An owner with wet hands should be able to twist the hose connection off a pool cleaner's head; this part is the removable neck that carries it. The datum is the head's top face. The head has a 48.4 mm bore through a ledge 5 mm thick, with two opposite slots, 52 mm across and 66° wide. Under the ledge, clockwise from the near edge of each slot as seen from above, are a V notch for a detent at 29° and an end stop at 88°.

From above, the neck receives a bush with a sleeve 17.7 mm long, which tapers from 43 mm at its top to 42.6 mm, under a flange 50 mm across and 2 mm thick that seats 5 mm above the datum. From below, a thrust washer, 46.4 mm across, bears on it at 13 mm under the datum. That washer brings 150 N of hose pull. The neck works in sun and chlorinated water, and 30,000 are needed a year.

To come off without tools, the neck locks as a bayonet. Two lugs, 34° long and 3 mm thick, pass the slots and turn under the ledge. At 150 N their roots see 150 / 83 = 1.8 MPa in shear. They have 0.25 mm of play under the ledge, so moulded tolerances do not jam the turn.

The click is kept apart from the load. Behind each lug trails an arm, 1.5 x 2.4 mm in section, with a detent 0.9 mm high. It bends by 0.65 mm in passing; over 10.9 mm that is 1.5 x 2.4 x 0.65 / 10.9² = 2 % strain, acceptable in ASA for occasional use.

The bore gives the bush 0.1 mm of clearance, and a recess centres its flange. The lower sleeve is about 1.7 mm thick, since it must fit between the bush and the spring arms. Twelve low ribs round the 54.4 mm neck give wet fingers a hold. It is injection moulded, with side slides for the band between lugs and shoulder.

CAD program (CadQuery, mm):

```python
"""Swivel housing. The head's neck; the head's top face is at z = 98, and z points up out of the head. Its lugs lock under the head's ledge, and it has low ribs for wet fingers."""

import math
import cadquery as cq


def tan(degrees):
    return math.tan(math.radians(degrees))


DRAFT = 1
CORE_DRAFT = 0.6
HEAD_ROWS = [(0, 53, 40, 0), (14, 52.6, 39.7, 0), (28, 52.1, 39.3, 0.3), (42, 51.2, 38.7, 1.2), (56, 49, 37.5, 2.1), (70, 44.4, 35.6, 2.2), (84, 37.2, 32.8, 1.3), (98, 27.8, 27.8, 0)]
BELL_TOP = HEAD_ROWS[-1][0]
NECK_R, NECK_FOOT, NECK_TOP, NECK_RIBS = 27.2, BELL_TOP + 0.1, 103, 12
MOUTH_R, MOUTH_PLAY, MOUTH_LEDGE = 24.2, 0.15, 93
HOUSING_BOTTOM, HOUSING_END_R, HOUSING_BORE_R = 85, 23.2, 21.6
BAYONET_R = 25.8
BAYONET_THICK = 3
BAYONET_FROM = -59
BAYONET_TO = -25
ARM_WIDTH, ARM_THICK, ARM_TO, DETENT = 1.5, 2.4, 3.5, 0.9
BAYONET_PLAY = 0.25  # under the head's ledge
BAYONET_TOP = MOUTH_LEDGE - BAYONET_PLAY
BEARING_FLANGE_R = 25
BEARING_FLANGE = 2
NECK_RIM = NECK_TOP + BEARING_FLANGE - 0.2
SWIVEL_TAPER = (NECK_TOP - HOUSING_BOTTOM) * tan(CORE_DRAFT)


def revolved(points, angle=360):
    return cq.Workplane("XZ").polyline(points).close().revolve(angle, (0, 0, 0), (0, 1, 0))


def sector(inner, outer, start, end, low, high):
    """A piece of a ring about the z axis, between two angles and two heights."""
    piece = revolved([(inner, low), (outer, low), (outer, high), (inner, high)], end - start)
    return piece.rotate((0, 0, 0), (0, 0, 1), start)


def detent(base, inner, outer):
    """A low ridge along x, whose flanks slope at 45 degrees."""
    return (
        cq.Workplane("YZ", origin=(inner, 0, 0))
        .polyline([(-DETENT - 0.5, base - 0.2), (DETENT + 0.5, base - 0.2), (0.3, base + DETENT), (-0.3, base + DETENT)])
        .close()
        .extrude(outer - inner)
    )


def housing_bore():
    """Radius and height of the seat for the bearing, from below."""
    return [(HOUSING_BORE_R - SWIVEL_TAPER, HOUSING_BOTTOM), (HOUSING_BORE_R, NECK_TOP - 0.5), (HOUSING_BORE_R + 0.5, NECK_TOP), (BEARING_FLANGE_R + 0.1, NECK_TOP), (BEARING_FLANGE_R + 0.15, NECK_RIM)]


seat = MOUTH_R - MOUTH_PLAY
sleeve = [(HOUSING_END_R - 0.1, HOUSING_BOTTOM), (HOUSING_END_R, BAYONET_TOP), (seat - 0.4, BAYONET_TOP), (seat, BAYONET_TOP + 0.4), (seat, BELL_TOP)]
housing = revolved([*sleeve, (NECK_R, NECK_FOOT), (NECK_R - 0.3, NECK_RIM), *reversed(housing_bore())])

ribs = (
    cq.Workplane("XY", origin=(0, 0, NECK_FOOT))
    .polarArray(NECK_R - 1, 180 / NECK_RIBS, 360, NECK_RIBS)
    .circle(1.5)
    .extrude(NECK_TOP - NECK_FOOT, taper=3 * DRAFT)
)
housing = housing.union(ribs)

for turn in (0, 180):
    housing = (
        housing
        .union(sector(HOUSING_END_R - 0.5, BAYONET_R, turn + BAYONET_FROM, turn + BAYONET_TO, BAYONET_TOP - BAYONET_THICK, BAYONET_TOP))
        .union(sector(BAYONET_R - ARM_WIDTH, BAYONET_R, turn + BAYONET_TO, turn + ARM_TO, BAYONET_TOP - ARM_THICK, BAYONET_TOP))
        .union(detent(BAYONET_TOP, BAYONET_R - ARM_WIDTH + 0.05, BAYONET_R - 0.1).rotate((0, 0, 0), (0, 0, 1), turn))
    )

result = housing
```
